Design the guide rail for one 180° bend of a carriage conveyor, eight a year. Pairs of polyurethane rollers, 12 mm wide, grip it from both sides with their middles 26 mm above the track plate. Each presses with up to 75 N, or 700 N for a moment if a tool jams.

The rail's middle line has a radius of 400 mm and runs on straight for 106.3 mm at each end. It is stitch-welded on both sides to a 5 mm plate, which runs on for another 55 mm at each end as a tongue and has slots 5.2 mm wide. They lie at 22.5° and 67.5° either side of the apex and halfway along each straight run, and take tabs 30 mm long. Another strip uses the same slots from below. At each end it meets a straight rail, 5 x 32 mm, whose last 55 mm is cut away up to 26 mm above the plate. That joint may open by 45 mm, and the rollers must keep their support.

The rollers' tread spans 20 to 32 mm above the plate, so a strip 32 mm high and 5 mm thick matches the straight rail and carries the full width. It is laser-cut flat from 304 with its tabs, grooved at both ends, then rolled to 400 mm radius.

The joint must open without dropping a roller. Each end therefore runs on for 55 mm as a lower step, 25.5 mm high, which slides under the straight rail's upper finger with 0.5 mm to spare. The two part close to the middle of the tread, so each supports half a roller. At 45 mm of opening they still overlap by 10 mm. Left free, the straight rail's 6 mm finger would then bend in a jam: 45 mm from its root, 700 N makes 31.5 Nm, or 1260 MPa in a section of 6 x 5 mm, six times the yield of 304. So a groove 2 mm wide and 2.2 mm deep is milled along the step's top, to hold the finger sideways by a tongue. It ends 0.5 mm short of the full height, which keeps the cutter clear.

The straight rail's designer is asked for a tongue under the finger, 1.8 mm thick and 2 mm deep, that starts 1.5 mm behind the finger's tip. Until the finger has it, the joint fails in a jam. The tongue reaches 1.5 mm into the groove, and at 45 mm of opening 8.5 mm of its length is still held. Held at both ends, the finger may take a slight set in a jam, but gives way only at about 1000 N. The plate's slots leave the rail 0.1 mm either way, as much as the groove leaves the tongue, so the rails are tacked to their plates with the joints put together.

The six tabs are only 2 mm deep. The plate is 5 mm thick and the other strip enters from below, so two such tabs leave 1 mm between them.

CAD program (FreeCAD, mm):

```python
"""End rail."""

import math
import FreeCAD as App
import Part
from FreeCAD import Vector

PITCH = 88.9
LINKS = 80
NOTCHES = 21
RUN_LINKS = (LINKS - NOTCHES) / 2
SHAFT_X = RUN_LINKS * PITCH / 2
RAIL_R, RAIL_T, RAIL_H = 400, 5, 32
TRACK_TOP = -40
JOINT_X = 1205
TAB_L = 30
RAIL_TAB_H = 2
TAB_PLAY = 0.5
GROOVE_W, GROOVE_H, GROOVE_END = 2, 2.2, 0.5  # along each step's top, ending just short of the full height; a tongue under the straight rail's finger is to slide in it
TAB_ANGLES = (-67.5, -22.5, 22.5, 67.5)
END_RUN = SHAFT_X - JOINT_X
TAKE_UP = 90  # the bend's travel; it takes up twice as much chain, 2.5 %: its pin play, its tolerance when new and 2 % of wear
LAP_TRAVEL = TAKE_UP / 2
LAP = LAP_TRAVEL + 10
GUIDE_Z = -14
RAIL_STEP = GUIDE_Z - TRACK_TOP
height = RAIL_H
step = RAIL_STEP


def bend(start, arc, z, h):
    """A piece of the rail's ring, from the angle start on."""
    outer = Part.makeCylinder(RAIL_R + RAIL_T / 2, h, Vector(0, 0, z), Vector(0, 0, 1), arc)
    inner = Part.makeCylinder(RAIL_R - RAIL_T / 2, h, Vector(0, 0, z))
    return outer.cut(inner).rotated(Vector(0, 0, 0), Vector(0, 0, 1), start)


def groove(y):
    """A groove with a round end, open at the step's tip."""
    r = GROOVE_W / 2
    x = -END_RUN - GROOVE_END - r
    z = step - TAB_PLAY - GROOVE_H
    end = Part.Arc(Vector(x, y + r, z), Vector(x + r, y, z), Vector(x, y - r, z)).toShape()
    sides = Part.makePolygon([
        Vector(x, y - r, z),
        Vector(x - LAP, y - r, z),
        Vector(x - LAP, y + r, z),
        Vector(x, y + r, z),
    ])
    return Part.Face(Part.Wire([end] + sides.Edges)).extrude(Vector(0, 0, GROOVE_H))


part = bend(-90, 180, 0, height)
pieces = []
for y in (-RAIL_R, RAIL_R):
    side = y - RAIL_T / 2
    pieces.append(Part.makeBox(END_RUN, RAIL_T, height, Vector(-END_RUN, side, 0)))
    pieces.append(Part.makeBox(TAB_L, RAIL_T, RAIL_TAB_H, Vector(-(END_RUN + TAB_L) / 2, side, -RAIL_TAB_H)))
    pieces.append(Part.makeBox(LAP, RAIL_T, step - TAB_PLAY, Vector(-END_RUN - LAP, side, 0)))
part = part.multiFuse(pieces).removeSplitter()

# the grooves run out at the steps' tips
for y in (-RAIL_R, RAIL_R):
    part = part.cut(groove(y))

tab_arc = math.degrees(TAB_L / RAIL_R)
tabs = [bend(angle - tab_arc / 2, tab_arc, -RAIL_TAB_H, RAIL_TAB_H) for angle in TAB_ANGLES]
part = part.multiFuse(tabs).removeSplitter()

result = part
Part.show(result)
```
